An arched arm joins a toy robot's body to two wheels and houses their motor. This is its body-side half. Datum: front axle; x rearward, y up from the axle, z outward from the robot's mid-plane.

- Body: end wall at z = 29.1 to 31.9, with a 20.3 mm square opening, corners R3, centred at (82.5, 16.5) and tilted 35°, down to the rear. The body splits across the opening along this slope, so the arm can be laid in. Two screws stand inside at z = 23.7, 8.6 mm either side of the centre.
- Axles at x = 0 and 135, y = 0, in 3 × 6 × 4 mm bushes. The rear wheel's middle is at z = 39.3. The wheels' outer faces, at z = 52, have a well 28 mm across, clear down to z = 46.5.
- Motor at the opening's centre: flatted can 20.1 × 15.1 × 25 mm, front at z = 58, leads into the body. A cup over its front is screwed down at z = 50, 13.9 mm above and below the motor's centre.
- Outer half meets it at z = 59.7, with six screws from this side at (59.5, 24.9), (66, 1.5), (108, 26.5), (44.4, 0.3), (132.2, 11.4) and (9.5, -6.9).
- Gears link the motor to the wheels. Six of their 2 mm pins stand in this half, at (103.4, 12.3), (61.4, 12.8), (117, 8.4), (50.1, 12.3), (33.5, 7.7) and (16.7, 3.9).
- 49 N up on the rear wheel; a 90 N pull on either wheel toward the body.

Everything hangs on this half: bushes, motor and the joint to the body. It is moulded in ABS with 1.8 mm walls, between two plates.

Bosses 10.2 mm across reach into the wheels' wells to z = 46.75. The inner bush is thus centred 9.5 mm from the rear wheel's middle, and the second sits 6.25 mm behind it. A shoulder between them stops the outer bush when a wheel is pulled. Gussets brace the rear boss.

A cone carries the motor and ends in a square spigot, slightly tight in the body's opening. Two keys behind the 2.8 mm wall keep it from pulling out, and two forked lugs go under the screws. The keys' backs are formed through windows, and the forks are open at their ends, so neither needs a slide. The spigot is hollow, with an 8.8 × 15.6 mm way for the leads.

The motor's rear end sits in a pocket in the cone's 2.8 mm end wall.

CAD program (CadQuery, mm):

```python
"""Left inner shell. The origin is on the floor, 32.5 mm below the front axle, so y here is 32.5 more than from the axle."""

import math
import cadquery as cq

WALL, DRAFT, BOSS_DRAFT = 1.8, 0.6, 1
REBATE_OUT, REBATE_IN, REBATE_H = 0.84, 2.15, 1.35
PILOT, PILOT_DRAFT, CLEAR, BOSS, SEAT = 1.9, 0.7, 2.5, 4.4, 1.5
RECESS = 4.9
TUBE = 7.3
SIDES = (1, -1)  # the two sides of a centre
WHEEL_R, WHEELBASE = 32.5, 135
SHOULDER = (82.5, 49)  # x and y of the middle of the body's opening, and of the motor
LEAN = 35  # the body's opening slopes down to the rear by this angle
FRONT_AXLE, REAR_AXLE = (0, WHEEL_R), (WHEELBASE, WHEEL_R)
BARREL_R = 17.5
BARREL_END = 31.9
BARREL_WALL = 2.8
ARM_IN, ARM_SEAM, SHOULDER_END = 55, 59.7, 32
ARM_OUTLINE = [(-19.2, 33.3, 4), (-2.3, 44.5, 45), (50, 59.9, 200), (96, 71.2, 50), (132.5, 55, 55), (151, 33, 6), (141.5, 21.3, 4), (126, 18.2, 2.6), (105, 32.3, 42), (7.6, 19.6, 6), (3.2, 19.7, 0.8), (1.4, 21.2, 0.6), (-4.2, 21.3, 3)]
ARM_EDGE = [(0, 2.4), (0.5, 1.3), (1.4, 0.45), (2.8, -0.2), (5.5, -0.7)]  # rounding of the inner face: height, inset
SHOULDER_FLARE = (56, 68, 50, 35, 27)  # height, middle and half axes of the cone where it meets the arm
ACCESS_R = 11.7
NOSE_TURN = -36
HEEL_TURN = 104
SHOULDER_SCREWS, ARM_SCREW_SEAT, SHOULDER_WALL = [(59.5, 57.4), (66, 34), (108, 59)], 57, 2.8
FOREARM_SCREW = (44.4, 32.8)
FOREARM_RIB = ((13, 25.2, 63.4), (62.8, 31.4, 64))  # its ends and their heights
SPIGOT_HALF, SPIGOT_R, KEY_HALF, KEY_OUT, KEY_T = 10.2, 3, 5, 2.3, 2.8
SPIGOT_END, LEAD_WAY = BARREL_END - BARREL_WALL - KEY_T, (-4.4, 4.4, -7.8, 7.8)
ROOT_SCREW, ROOT_LUG, ROOT_LUG_T = (23.7, 8.6), 3.1, 2  # two lugs on each spigot are screwed down to the body
AXLE_BOSS_D, AXLE_BOSS_END = 10.2, 46.75
MODULE = 0.5
SHIFT = 0.4
GEAR_GAP = 0.1
PINION_Z, FIRST_Z, SECOND_Z, CLUSTER_Z, IDLER_Z, FOREARM_Z, OUTPUT_Z = 8, 32, 36, 10, 46, 35, 34
FORWARD_TURN, FOREARM_RISE = 198.5, 13  # the front train passes between the shoulder's screws, and rises from the front axle
MOTOR_D = 20.1
MOTOR_FLATS = 15.1
MOTOR_L = 25
MOTOR_FACE = 58
MOTOR_TURN = 90
CUP_DEEP = 8
CUP_EAR = 13.9
THRUST = 57
PIN_D = 2
PIN_SLIP = 2.1
PIN_ROOM, IDLER_PIN_ROOM, PIN_FLOOR = 0.7, 0.5, 1  # room past a pin's free end, for the lengths that ISO 2338 allows; the floor under it
SINTERED_BUSH_BORE = 3  # bore; the shaft runs in it at 2.9
SINTERED_BUSH_OD = 6  # outside diameter
SINTERED_BUSH_L = 4  # length
BUSHES = (AXLE_BOSS_END, THRUST - SINTERED_BUSH_L)


def polar(at, length, angle):
    return at[0] + length * math.cos(math.radians(angle)), at[1] + length * math.sin(math.radians(angle))


def bearing(a, b):
    return math.degrees(math.atan2(b[1] - a[1], b[0] - a[0]))


def place(at, turn):
    """A location in plan, turned about Z."""
    return cq.Location((at[0], at[1], 0), (0, 0, 1), turn)


def joined(parts):
    """Several solids fused into one shape."""
    first, *rest = parts
    return first.fuse(*rest)


def post(at, d, root, tip, draft=BOSS_DRAFT):
    """A boss or core pin along Z that is d across at its tip."""
    high, start, way = abs(tip - root), cq.Vector(at[0], at[1], root), cq.Vector(0, 0, tip - root)
    if not draft:
        return cq.Solid.makeCylinder(d / 2, high, start, way)
    return cq.Solid.makeCone(d / 2 + high * math.tan(math.radians(draft)), d / 2, high, start, way)


def pilot(at, mouth, floor):
    """A tapping screw's cored hole with its lead-in."""
    way, tip = math.copysign(1, floor - mouth), PILOT - 2 * abs(floor - mouth) * math.tan(math.radians(PILOT_DRAFT))
    return [post(at, tip, mouth, floor, PILOT_DRAFT), post(at, PILOT - 0.2, mouth - way * 0.1, mouth + way * 0.4, 45)]


def recess(at, mouth, seat):
    """The well for a screw's head, and the hole through its floor."""
    return [post(at, RECESS, mouth, seat), post(at, CLEAR, seat, seat + math.copysign(SEAT + 0.01, seat - mouth), 0)]


def outline(corners, z, inset=0.0):
    """A clockwise polygon with rounded corners (x, y, radius), moved in by inset."""
    points, arcs = [cq.Vector(x, y, z) for x, y, _ in corners], []
    for k, (p, corner) in enumerate(zip(points, corners)):
        a, b = (p - points[k - 1]).normalized(), (points[(k + 1) % len(points)] - p).normalized()
        side, half = math.copysign(1, b.cross(a).z), a.getAngle(b) / 2
        r = max(corner[2] - side * inset, 0.3)
        centre = p + (b - a).normalized() * ((r + side * inset) / math.cos(half))
        ways = (cq.Vector(-a.y, a.x, 0) * side, (a - b).normalized(), cq.Vector(-b.y, b.x, 0) * side)
        arcs.append([centre + way * r for way in ways])
    edges = []
    for one, two in zip(arcs, arcs[1:] + arcs[:1]):
        edges += [cq.Edge.makeThreePointArc(*one), cq.Edge.makeLine(one[2], two[0])]
    return cq.Wire.assembleEdges(edges)


def slab(corners, z0, z1, inset=0.0, draft=1.0):
    """An outline raised from z0 to z1, narrowing by its draft."""
    if not draft:
        return cq.Solid.extrudeLinear(outline(corners, z0, inset), [], cq.Vector(0, 0, z1 - z0))
    return cq.Solid.makeLoft([outline(corners, z0, inset), outline(corners, z1, inset + abs(z1 - z0) * math.tan(math.radians(draft)))], True)


def rib(x0, x1, y0, y1, root, tip, r=0.0, draft=DRAFT):
    """A rib, pad or pocket along Z that has these sizes at its tip."""
    (x0, x1), (y0, y1) = sorted((x0, x1)), sorted((y0, y1))
    if r:
        return slab([(x0, y0, r), (x0, y1, r), (x1, y1, r), (x1, y0, r)], tip, root, draft=-draft)
    if not draft:
        return cq.Solid.makeBox(x1 - x0, y1 - y0, abs(tip - root), cq.Vector(x0, y0, min(root, tip)))
    grown = abs(tip - root) * math.tan(math.radians(draft))
    wires = []
    for z, g in ((root, grown), (tip, 0)):
        corners = [(x0 - g, y0 - g), (x1 + g, y0 - g), (x1 + g, y1 + g), (x0 - g, y1 + g)]
        wires.append(cq.Wire.makePolygon([cq.Vector(x, y, z) for x, y in corners], close=True))
    return cq.Solid.makeLoft(wires, True)


def band(outer, inner, high):
    """The tongue or the rebate of a lapped seam."""
    return cq.Solid.extrudeLinear(outer, [inner], cq.Vector(0, 0, high))


def profile(points):
    """A sketch of (radius, z), to be revolved about Z."""
    return cq.Workplane("XZ").polyline(points).close()


def turned(points):
    return profile(points).revolve(360, (0, 0, 0), (0, 1, 0)).val()


def centres(a, b, shift=0.0):
    return MODULE * ((a + b) / 2 + shift) + GEAR_GAP


def spanning(a, near, b, far):
    """Where a gear stands that meshes with those at a and at b."""
    span = math.dist(a, b)
    return polar(a, near, bearing(a, b) + math.degrees(math.acos((span**2 + near**2 - far**2) / (2 * span * near))))


REAR_FIRST, FRONT_FIRST = (polar(SHOULDER, centres(PINION_Z, FIRST_Z), MOTOR_TURN - 90 * s) for s in SIDES)
REAR_SECOND = polar(REAR_FIRST, centres(CLUSTER_Z, SECOND_Z), bearing(REAR_FIRST, REAR_AXLE))
FRONT_SECOND = polar(FRONT_FIRST, centres(CLUSTER_Z, SECOND_Z), FORWARD_TURN)
IDLER_AT = spanning(REAR_SECOND, centres(CLUSTER_Z, IDLER_Z), REAR_AXLE, centres(IDLER_Z, OUTPUT_Z, -SHIFT))
FOREARM_PITCH = centres(FOREARM_Z, FOREARM_Z, -2 * SHIFT)
FOREARM_AT = [polar(FRONT_AXLE, centres(FOREARM_Z, OUTPUT_Z, -SHIFT) + k * FOREARM_PITCH, FOREARM_RISE) for k in (1, 0)]
FOREARM_AT = [spanning(FOREARM_AT[0], FOREARM_PITCH, FRONT_SECOND, centres(CLUSTER_Z, FOREARM_Z)), *FOREARM_AT]
AXLES = [REAR_AXLE, FRONT_AXLE]
SECONDS = [REAR_SECOND, FRONT_SECOND]
IDLERS = [IDLER_AT, *FOREARM_AT]
CUP_SCREWS = [polar(SHOULDER, s * CUP_EAR, MOTOR_TURN) for s in SIDES]
LOW_PIN = THRUST - 2.2
IDLER_PIN = THRUST - 1.9


def can(grow, root, tip):
    """The motor's flatted can, grown all round."""
    return post((0, 0), MOTOR_D + 2 * grow, root, tip, DRAFT).intersect(rib(-15, 15, -MOTOR_FLATS / 2 - grow, MOTOR_FLATS / 2 + grow, root, tip))


ARM_SCREWS = [*SHOULDER_SCREWS, FOREARM_SCREW]
END_SCREWS = [polar(REAR_AXLE, ACCESS_R, HEEL_TURN), polar(FRONT_AXLE, ACCESS_R, NOSE_TURN)]  # keep the gearbox shut when a wheel is pulled
LOW_PINS = SECONDS + IDLERS
PIN_HOLES = [(at, LOW_PIN - PIN_ROOM) for at in SECONDS] + [(at, IDLER_PIN - IDLER_PIN_ROOM) for at in IDLERS]  # in the inner shell: where each stands, and where it ends


def arm_lap(outer, inner, high):
    return band(outline(ARM_OUTLINE, ARM_SEAM, outer), outline(ARM_OUTLINE, ARM_SEAM, inner), -high)


def shoulder(inset=0.0):
    """The cone from the body's end wall to the arm; it flares forward, so its front wall is moved in further."""
    z, x, y, a, b = SHOULDER_FLARE
    wires = []
    for level in (SHOULDER_END + inset, ARM_SEAM + 1):
        t = (level - SHOULDER_END) / (z - SHOULDER_END)
        middle = cq.Vector(SHOULDER[0] + (x - SHOULDER[0]) * t + inset / 3, SHOULDER[1] + (y - SHOULDER[1]) * t, level)
        half = (BARREL_R + (a - BARREL_R) * t - inset * 4 / 3, BARREL_R + (b - BARREL_R) * t - inset * 1.06)
        wires.append(cq.Wire.assembleEdges([cq.Edge.makeEllipse(half[0] + 0.01, half[1], middle)]))
    return cq.Solid.makeLoft(wires, True)


def inner_skin(inset=0.0):
    if inset:
        arm = rib(-30, 160, 0, 90, ARM_IN + inset, ARM_SEAM + 1, draft=0)
    else:
        arm = cq.Solid.makeLoft([outline(ARM_OUTLINE, ARM_IN + z, by) for z, by in ARM_EDGE])
    return cq.Workplane(obj=arm).union(shoulder(inset)).intersect(slab(ARM_OUTLINE, ARM_SEAM, SHOULDER_END - 1, inset))


SPIGOT_PLACE = place(SHOULDER, -LEAN)


def key_windows():
    """Windows in the shoulder's end through which the core forms the backs of the two keys."""
    return [rib(s * (SPIGOT_HALF - 0.1), s * (SPIGOT_HALF + KEY_OUT + 0.1), -KEY_HALF - 0.1, KEY_HALF + 0.1, SHOULDER_END + 3, SPIGOT_END + KEY_T, draft=1).moved(SPIGOT_PLACE) for s in SIDES]


def cross(at, reach, root, tip):
    """Two crossed ribs that brace an axle's boss."""
    return [rib(-a, a, -b, b, root, tip).translate(cq.Vector(*at, 0)) for a, b in ((reach, 0.6), (0.6, reach))]


def root_slots():
    """The slots in the spigot's two lugs, open toward their ends so that the mould needs no slide."""
    x, y = ROOT_SCREW
    slot = [
        cq.Solid.makeCylinder(CLEAR / 2, ROOT_LUG_T + 2, cq.Vector(0, -1, x), cq.Vector(0, 1, 0)),
        rib(-CLEAR / 2, CLEAR / 2, -1, ROOT_LUG_T + 1, x - 3, x, draft=2),
    ]
    return [part.translate(cq.Vector(s * y, 0, 0)).moved(SPIGOT_PLACE) for s in SIDES for part in slot]


def forearm_ribs():
    """A rib below the idlers that rises nearly to the outer shell, against a squeeze on the front wheels; and a web under them that braces their posts in the cone."""
    room = inner_skin(WALL / 2).union(slab(ARM_OUTLINE, ARM_SEAM - 1, 76, WALL, 0)).val()
    web = [(*at, ARM_IN + WALL - 0.3) for at in (FOREARM_AT[1], FOREARM_AT[0], FRONT_SECOND)]
    for a, b in (FOREARM_RIB, *zip(web, web[1:])):
        long = math.dist(a[:2], b[:2])
        under = profile([(-2, 0), (long + 2, 0), (long + 2, b[2]), (-2, a[2])]).extrude(4).translate((0, 2, 0)).val()
        yield rib(0, long, -0.6, 0.6, SHOULDER_END, b[2] + 1).intersect(under).moved(place(a, bearing(a, b))).intersect(room)


def bush_seats():
    """A seat with a lead-in at each end of an axle's boss; the shoulder between them, the hub and the output gear shut the bushes in."""
    r, clear, (low, high) = SINTERED_BUSH_OD / 2 - 0.035, SINTERED_BUSH_BORE / 2 + 0.5, BUSHES
    floor = low + SINTERED_BUSH_L
    return turned([(0, low), (r + 0.25, low), (r, low + 1), (r, floor), (clear, floor), (clear, high), (r, high), (r, THRUST - 1), (r + 0.25, THRUST), (0, THRUST)])


def inner_void():
    """The room inside the shell, less the tubes and bosses that stand in it."""
    return (
        inner_skin(WALL)
        .cut(rib(0, 150, 0, 90, SHOULDER_END, SHOULDER_END + SHOULDER_WALL, draft=0))
        .cut(joined(post(at, TUBE, SHOULDER_END, ARM_SCREW_SEAT + SEAT) for at in ARM_SCREWS))
        .cut(joined(post(at, BOSS, SHOULDER_END, MOTOR_FACE - CUP_DEEP) for at in CUP_SCREWS))
        .cut(rib(-1.8, 1.8, 0, 7, SHOULDER_END, MOTOR_FACE - CUP_DEEP).translate(cq.Vector(*CUP_SCREWS[0], 0)))  # joins the upper boss to the wall
        .cut(joined(post(at, 4.4, SHOULDER_END, THRUST, DRAFT) for at in LOW_PINS))
    )


def inner_shell():
    floor, half, (x, y) = ARM_IN + WALL, SPIGOT_HALF, ROOT_SCREW
    dish = post(REAR_AXLE, AXLE_BOSS_D - 1, ARM_IN + 0.5, AXLE_BOSS_END + 1, 31)
    return (
        inner_skin()
        .union(joined(post(at, AXLE_BOSS_D, ARM_IN + 0.5, AXLE_BOSS_END) for at in AXLES))
        .union(joined(web.intersect(dish) for web in cross(REAR_AXLE, 10, ARM_IN + 0.5, AXLE_BOSS_END)))  # gussets inside the rear hub's dish
        .union(joined(post(at, 4.6, ARM_IN + 0.5, end - PIN_FLOOR, 10) for at, end in PIN_HOLES))
        .union(rib(-half + 0.05, half - 0.05, -half + 0.05, half - 0.05, SHOULDER_END, SPIGOT_END, r=SPIGOT_R).moved(SPIGOT_PLACE))  # spigot and keys
        .union(rib(-half - KEY_OUT, half + KEY_OUT, -KEY_HALF, KEY_HALF, SPIGOT_END, SPIGOT_END + KEY_T, draft=0).moved(SPIGOT_PLACE))
        .union(joined(rib(s * (y - ROOT_LUG), s * (y + ROOT_LUG), 0.03, ROOT_LUG_T - 0.03, SPIGOT_END + 0.5, x - 2.6).moved(SPIGOT_PLACE) for s in SIDES))  # forked lugs
        .cut(inner_void())
        .cut(arm_lap(REBATE_OUT, REBATE_IN, REBATE_H))
        .union(joined(forearm_ribs()))
        .cut(rib(-half + WALL, half - WALL, -half + WALL, half - WALL, floor, SPIGOT_END + KEY_T, r=SPIGOT_R - WALL).moved(SPIGOT_PLACE))
        .cut(rib(*LEAD_WAY, SPIGOT_END + KEY_T + 1, SPIGOT_END - 1, r=2).moved(SPIGOT_PLACE))  # way for the motor's leads and their plug
        .cut(can(-0.4, SHOULDER_END + 3, MOTOR_FACE - MOTOR_L).moved(place(SHOULDER, MOTOR_TURN)))  # seat of the motor's end cap
        .cut(joined(key_windows() + root_slots()))
        .cut(joined(hole for at in ARM_SCREWS for hole in recess(at, SHOULDER_END + 1, ARM_SCREW_SEAT)))
        .cut(joined(post(at, CLEAR, ARM_IN - 1, ARM_SEAM, 0) for at in END_SCREWS))
        .cut(joined(hole for at in CUP_SCREWS for hole in pilot(at, MOTOR_FACE - CUP_DEEP, SHOULDER_END + 5)))
        .cut(joined(hole for at, end in PIN_HOLES for hole in (post(at, PIN_SLIP, THRUST, end, 0), post(at, PIN_D, THRUST + 0.1, THRUST - 0.3, 45))))
        .cut(joined(bush_seats().translate(cq.Vector(*at, 0)) for at in AXLES))
    )


result = inner_shell()
```
